Background: the underside of a small camera quadcopter has to hold the camera and a cell that the owner slides in at the tail.

Datum: centre of the rotor square, heights over the floor, nose toward −y.
1. Frame underside at z 28, with 1.1 mm blind holes, 3.7 deep, at (±13, −31) and (±11.3, 9.5).
2. Screws at (±7.3, −35.5) and (0, 19) in the frame must stay reachable from below with a 3 mm driver; their heads lie in 3.1 mm wells.
3. Camera: board 16.2 mm wide, from y −30 to −10.2. Frame posts press on it at z 23.5, where it is 2.4 thick, and on its head at z 27.7, where it is 6.6 thick. The 5.5 mm lens looks forward at z 24.4. An 11 mm wide card comes out toward +x at y −21.5.
4. Cell: 9 x 16 x 43 mm, 11.5 g, under a 2 mm foam pad whose free face is at z 29.5; squeeze it by about 30%.
5. The cell comes out by finger, but stays in when the craft falls 1 m.
6. The floor is the one under the craft's wheels; without them, its feet touch down at z 14.5.
7. 100,000 a year.

Camera and cell share one trough, moulded in ABS with 1 mm walls. The posts set its floor at z 21.1, which also puts the cell's top at 30.1 and squeezes the pad by 0.6 mm. The outside lies at 20.1, well above the feet.

The trough is about 16.7 mm wide inside for the 16 mm cell. A cross rib between camera and cell stops the cell at its inner end.

Behind y 14.5 the floor runs on as a free tongue, with a square hook 2.8 mm high behind the cell. Two ramps let the cell ride in. Over 20 mm of length the strain at the root is 1.5 x 1 x 2.8 / 20² = 1%, which ABS takes repeatedly. At the driver's hole the lever is 15.5 mm instead of 20 and the width 10.6 mm instead of 14, so the strain is 1.1% across it, and about 1.6 times that, 1.7%, at the hole's edge. That is short of yield, at some 2.5%, but cracks may start there: many openings have to be tested. Holding in a fall has to be tested.

A 1 mm flange carries the four screws, the front two in small ears. A 3.4 mm hole through the tongue lets the driver reach the rear frame screw once the cell is out. The cell must come out first: a driver pushed in under it would pierce it, and it could catch fire. The lens and card openings run up to the rim, so the mould needs no slides there.

CAD program (FreeCAD, mm):

```python
"""Belly."""

import math
import FreeCAD as App
import Part
from FreeCAD import Vector

DRAFT = 1  # degrees between opposite moulded walls; each leans by half of it
WALL = 1
FRAME_Z = 28
BODY = [(0, -44), (6.5, -42.2), (11.7, -37), (14.3, -29), (14.7, -18), (14.3, -4), (13.6, 8), (11.6, 17), (8.8, 23), (5, 25.8), (0, 26.4)]  # right half of the outline
EARS, EAR_D = [(-13, -31), (13, -31)], 4  # the bosses of the belly's front screws stand out of the rim
SKIRT_END = 18  # behind it the deck is open below, for the cell
CLEAR_D = 1.6
BELLY_SCREWS = [*EARS, (-11.3, 9.5), (11.3, 9.5)]
CANOPY_SCREWS = [(-7.3, -35.5), (7.3, -35.5), (0, 19)]  # a driver reaches them past the belly
DRIVER_D = 3.4
BELLY_Z, BELLY_END = 20.1, 21
CATCH_ROOT = 14.5
CATCH_W = (14, 10)
CATCH_HOOK = (6, 2.8)
CATCH_RAMP = 3.2
BELLY = [(5.4, -39.8), (5.4, -34.6), (9.4, -30.6), (9.4, BELLY_END + 4)]  # right half of the tub
FLOOR_Z = BELLY_Z + WALL
CELL_L = 43
CELL_Y = -8.8
CATCH_Y = CELL_Y + CELL_L + 0.3
LENS_D, LENS_Z, LENS_Y = 5.5, FLOOR_Z + 3.3, -40.4
CAMERA_TOP = FLOOR_Z + 2.4
CARD_W = 11
CARD_AT = (3, -21.5, CAMERA_TOP + 0.5)
LEAN = math.tan(math.radians(DRAFT / 2))


def outline(points, z, inset=0):
    """A closed wire with straight sides at the height z; inset moves the sides inwards."""
    corners = [Vector(x, y, z) for x, y in points]
    moved = []
    for k, corner in enumerate(corners):
        before = (corner - corners[k - 1]).normalize()
        after = (corners[(k + 1) % len(corners)] - corner).normalize()
        inward = Vector(-before.y - after.y, before.x + after.x, 0)
        moved.append(corner + inward * (inset / (1 + before.dot(after))))
    return Part.makePolygon([*moved, moved[0]])


def side_prism(points, x0, x1):
    """A prism along x from its (y, z) profile."""
    corners = [Vector(x0, y, z) for y, z in points]
    return Part.Face(Part.makePolygon([*corners, corners[0]])).extrude(Vector(x1 - x0, 0, 0))


def both_sides(half):
    """An outline from its right half."""
    return [*half, *[(-x, y) for x, y in reversed(half) if x]]


def polar(r, degrees):
    return r * math.cos(math.radians(degrees)), r * math.sin(math.radians(degrees))


def plan(half, z):
    """A smooth, symmetric outline at the height z."""
    ring = [Vector(x, y, z) for x, y in both_sides(half)]
    count = len(ring)
    steps = [ring[(k + 1) % count] - ring[k] for k in range(count)]
    spans = [step.Length for step in steps]
    rates = [steps[k] * (1 / spans[k]) for k in range(count)]
    ways = [(rates[k] * spans[k - 1] + rates[k - 1] * spans[k]) * (1 / (spans[k] + spans[k - 1])) for k in range(count)]
    edges = []
    for k in range(count):
        third = spans[k - 1] / 3
        curve = Part.BezierCurve()
        curve.setPoles([ring[k - 1], ring[k - 1] + ways[k - 1] * third, ring[k] - ways[k] * third, ring[k]])
        edges.append(curve.toShape())
    return Part.Face(Part.Wire(edges))


def block(wide, long, root, tip):
    """A drafted pocket, wide x long at its root."""
    points = both_sides([(wide / 2, -long / 2), (wide / 2, long / 2)])
    return Part.makeLoft([outline(points, root), outline(points, tip, abs(tip - root) * LEAN)], True, True)


def rib(wide, long, root, tip, y):
    """A rib across the tub, long at its root; its ends sink into the side walls."""
    foot = long / 2
    top = foot - (tip - root) * LEAN
    return side_prism([(y - foot, root), (y + foot, root), (y + top, tip), (y - top, tip)], -wide / 2, wide / 2)


def rod(d, z0, z1, at):
    return Part.makeCylinder(d / 2, z1 - z0, Vector(at[0], at[1], z0))


def tub(wall=0):
    """The trough of the belly. With wall: the room for camera and cell."""
    points = both_sides(BELLY)
    bottom = BELLY_Z + wall
    depth = FRAME_Z - bottom
    bevel = 0.9 - 0.6 * wall
    return Part.makeLoft([
        outline(points, FRAME_Z, wall),
        outline(points, bottom + bevel, wall + (depth - bevel) * LEAN),
        outline(points, bottom, wall + depth * LEAN + bevel),
    ], True, True)


def belly_notches():
    """Openings for the lens and the memory card; a fingernail reaches under the card."""
    r = LENS_D / 2 + 0.1
    x, z = polar(r, -2)
    low, high = Vector(x, 0, z), Vector(r + 0.15, 0, 5)
    side = high - low
    low = low - side * (2 * low.dot(side) / side.dot(side))  # here the straight side leaves the circle
    low_left, high_left = Vector(-low.x, 0, low.z), Vector(-high.x, 0, high.z)
    arc = Part.Arc(low_left, Vector(0, 0, -r), low).toShape()
    sides = Part.makePolygon([low, high, high_left, low_left])
    lens = Part.Face(Part.Wire([arc, *sides.Edges])).extrude(Vector(0, -8, 0))
    lens.translate(Vector(0, LENS_Y + 2.5, LENS_Z))
    card = block(9, CARD_W + 1, FRAME_Z + 1, FLOOR_Z + 0.5)
    card.translate(Vector(12, CARD_AT[1], 0))
    return [lens, card]


def cell_catch():
    """The tongue shields the cell from below. The cell rides in over its two ramps; a finger presses them down to let it out."""
    (wide, high), end = CATCH_HOOK, CATCH_Y + CATCH_RAMP
    points = both_sides([(CATCH_W[0] / 2, CATCH_ROOT - 1), (CATCH_W[0] / 2, CATCH_ROOT + 8), (CATCH_W[1] / 2, end)])
    tongue = Part.Face(outline(points, BELLY_Z)).extrude(Vector(0, 0, WALL))
    corners = [e for e in tongue.Edges
               if e.CenterOfMass.y > end - 0.01 and abs(e.CenterOfMass.z - BELLY_Z - WALL / 2) < 0.01]
    tongue = tongue.makeFillet(1.5, corners)
    hook = Part.makeBox(wide, WALL, high, Vector(-wide / 2, CATCH_Y, FLOOR_Z))
    ramp = [(CATCH_Y + WALL, FLOOR_Z), (end, FLOOR_Z), (CATCH_Y + WALL, FLOOR_Z + high)]
    ramps = []
    for side in (-1, 1):
        x = side * (wide - WALL) / 2
        ramps.append(side_prism(ramp, x - WALL / 2, x + WALL / 2))
    return tongue.multiFuse([hook, *ramps]).removeSplitter()


def make_belly():
    belly = plan(BODY, FRAME_Z).extrude(Vector(0, 0, -WALL))
    belly = belly.cut(Part.makeBox(40, 20, 4, Vector(-20, SKIRT_END, FRAME_Z - 2)))
    ears = [rod(EAR_D, FRAME_Z - WALL, FRAME_Z, at) for at in EARS]
    belly = belly.multiFuse([*ears, tub()]).removeSplitter()
    belly = belly.cut(tub(WALL))

    # the rear end slopes from the rim down to the root of the catch
    run, rise = BELLY_END - CATCH_ROOT, FRAME_Z - FLOOR_Z
    belly = belly.cut(side_prism([
        (BELLY_END + run, FRAME_Z + rise),
        (CATCH_ROOT - run, FLOOR_Z - rise),
        (60, FLOOR_Z - rise),
        (60, FRAME_Z + rise),
    ], -20, 20))

    stop = rib(2 * BELLY[-1][0] - WALL, 1.1, FLOOR_Z - 0.2, FLOOR_Z + 4, CELL_Y - 0.65)  # stop between cell and camera
    belly = belly.multiFuse([cell_catch(), stop]).removeSplitter()

    for notch in belly_notches():
        belly = belly.cut(notch)
    for at in BELLY_SCREWS:
        belly = belly.cut(rod(CLEAR_D, FRAME_Z - WALL, FRAME_Z, at))
    for at in CANOPY_SCREWS:
        belly = belly.cut(rod(DRIVER_D, BELLY_Z, FRAME_Z, at))
    return belly.removeSplitter()


result = make_belly()
Part.show(result)
```
